- 400 a year, for the wheel suspension of an indoor robot.
- Job: stop a swinging arm's upward travel after 1.5 degrees.
- The arm's flat top is 72.35 mm below the underside of a 3 mm steel deck when at rest. The stop acts 132 mm from the arm's pivot.
- A self-adhesive rubber buffer, 10 mm across and 3 mm thick, makes the contact and needs a flat seat.
- The deck has a 6.6 mm hole above the contact point.
- Load: up to 240 N upward, when one wheel props half the robot.

At 132 mm from the pivot, 1.5 degrees is 3.5 mm of travel. Taking that and the 3 mm buffer from the 72.35 mm gap leaves a post 65.8 mm long. That length sets how far the wheel can rise, so it is the one dimension to hold closely.

Strength hardly matters: 240 N on a 12.7 mm bar is under 3 MPa, even round the threaded hole. The diameter comes from the ends. After a 0.4 mm chamfer the tip still has 11.9 mm of flat for the 10 mm buffer, and the top has a ring of metal to bear on round the deck's hole.

I turn it from aluminium bar, faced to length. An M6 thread 14 mm deep in the top takes a screw through the deck.

The part in CadQuery (millimetres):

```python
"""Bump post. Hangs from the middle deck over the axle, with a buffer on its tip."""

import cadquery as cq

LEAD_IN, UNDER_TAP = 0.4, 4  # chamfer of seats and shafts; drilled depth below a thread
GUIDE_D = 12.7
GUIDE_TAP = 14
POST_L = 65.8


def tapped(d, depth, core, drilled):
    """Tool for a tapped blind hole with the drill's point: d wide to depth, and core wide on to drilled."""
    return (
        cq.Workplane("XZ")
        .polyline([
            (0, 1),
            (d / 2, 1),
            (d / 2, -depth),
            (core / 2, -depth),
            (core / 2, -drilled),
            (0, -drilled - 0.3 * core),
        ])
        .close()
        .revolve(360, (0, 0), (0, 1))
    )


post = (
    cq.Workplane("XY")
    .circle(GUIDE_D / 2)
    .extrude(-POST_L)
    .edges("%CIRCLE")
    .chamfer(LEAD_IN)
    .cut(tapped(6, GUIDE_TAP, 5, GUIDE_TAP + UNDER_TAP))  # M6
)

result = post
```
